The suction foot of a climbing robot spins on a ball bearing, 25 x 37 x 7 mm, that hangs in a bent sheet yoke. This part fixes the bearing's outer ring to the yoke. Heights are from the yoke's inner face, on the bearing's axis.

- The bearing lies directly on the yoke, which has a 33.5 mm opening there.
- Four M3 countersunk screws come through the yoke from outside, on a 46 mm circle. They are undone at service.
- Above, a gear shaped like a dish turns with the foot: its underside is 9.1 mm up, and its inside radius 28.5 mm. Its 28.5 mm hub passes down to the inner ring.
- The foot pushes and pulls with up to 50 N along the axis, and as much across it at its rim, 66.1 mm outside the yoke's inner face.
- 12 a year; light, since it sits at the end of a long leg.

Pulled outward, the bearing rests on the yoke itself. The holder only has to centre it and stop it moving inward, so it is a ring with a lip, 8.4 mm high under the gear's 9.1 mm.

The lip is 1.4 mm thick and leaves a 33.5 mm opening, 2.5 mm clear of the turning hub all round. Under 50 N along the axis its root shears at 50 / (π × 37 × 1.4) = 0.3 MPa. The force across does more: it acts 69.6 mm from the bearing's middle and tips it, so that one side of the lip takes up to 50 / 2 + 50 × 69.6 / 37 = 119 N. Spread over a quarter of the root, 29 mm, that shears it at 119 / (29 × 1.4) = 2.9 MPa and, with a lever of 0.9 mm, bends it at 6 × 119 × 0.9 / (29 × 1.4²) = 11 MPa. Printed ABS bears about 30 MPa along its layers, so it is enough. The seat is 37.1 mm, which leaves a film of epoxy round the outer ring.

A full ring out to the screws would be heavy. Here it is 45 mm across, and four lugs of 4.5 mm radius reach out to the 46 mm circle, to 27.5 mm from the axis. Each takes a brass M3 insert, with about 2.5 mm of plastic on both sides of its hole, so the screws can be undone often. It prints solid on its lip, with seat and insert holes upright.

The part in OpenSCAD (millimetres):

```openscad
// Bearing holder.

$fn = 192;

INSERT_D = 4;
INSERT_HOLE = 5;
BOND_GAP = 0.1;
LEAD_IN = 0.5;
YOKE_DISC_D = 55;
SPIN_BEARING = [25, 37, 7]; // 6805
SPIN_OPENING_D = 33.5;
HOLDER_D = 45;
HOLDER_LIP = 1.4;
HOLDER_PCD = 46;

HOLDER_ANGLES = [45 : 90 : 315];
LUG_R = (YOKE_DISC_D - HOLDER_PCD) / 2;
FILLET_R = 3;

seat = SPIN_BEARING[1] + BOND_GAP;
width = SPIN_BEARING[2];
height = width + HOLDER_LIP;
eps = 0.01;

// A disc with its top edge chamfered.
module disc(r) {
    cylinder(r = r, h = height - LEAD_IN);
    translate([0, 0, height - LEAD_IN])
        cylinder(r1 = r, r2 = r - LEAD_IN, h = LEAD_IN);
}

// The fillet between the ring and one side of a lug on +x. The triangle joins
// the centres of the ring, the lug and the fillet.
module web() {
    to_lug = HOLDER_PCD / 2;
    to_fillet = HOLDER_D / 2 + FILLET_R;
    lug_to_fillet = LUG_R + FILLET_R;
    a = acos((pow(to_lug, 2) + pow(to_fillet, 2) - pow(lug_to_fillet, 2))
             / (2 * to_lug * to_fillet));
    centre = to_fillet * [cos(a), sin(a)];

    difference() {
        linear_extrude(height)
            polygon([[0, 0], [to_lug, 0], centre]);
        translate([centre[0], centre[1], -eps])
            cylinder(r = FILLET_R, h = height + 2 * eps);
        translate([centre[0], centre[1], height - LEAD_IN])
            cylinder(r1 = FILLET_R, r2 = FILLET_R + LEAD_IN + eps, h = LEAD_IN + eps);
    }
}

// a ring, with a lug for each insert
module body() {
    disc(HOLDER_D / 2);
    for (a = HOLDER_ANGLES)
        rotate(a) {
            translate([HOLDER_PCD / 2, 0, 0])
                disc(LUG_R);
            web();
            mirror([0, 1, 0])
                web();
        }
}

difference() {
    body();

    // bearing seat and its lead-in
    translate([0, 0, -eps])
        cylinder(d = seat, h = width + eps);
    translate([0, 0, -eps])
        cylinder(r1 = seat / 2 + LEAD_IN + eps, r2 = seat / 2, h = LEAD_IN + eps);

    // opening through the lip
    translate([0, 0, width - eps])
        cylinder(d = SPIN_OPENING_D, h = HOLDER_LIP + 2 * eps);

    // insert holes
    for (a = HOLDER_ANGLES)
        rotate(a)
            translate([HOLDER_PCD / 2, 0, -eps])
                cylinder(d = INSERT_D, h = INSERT_HOLE + eps);
}
```
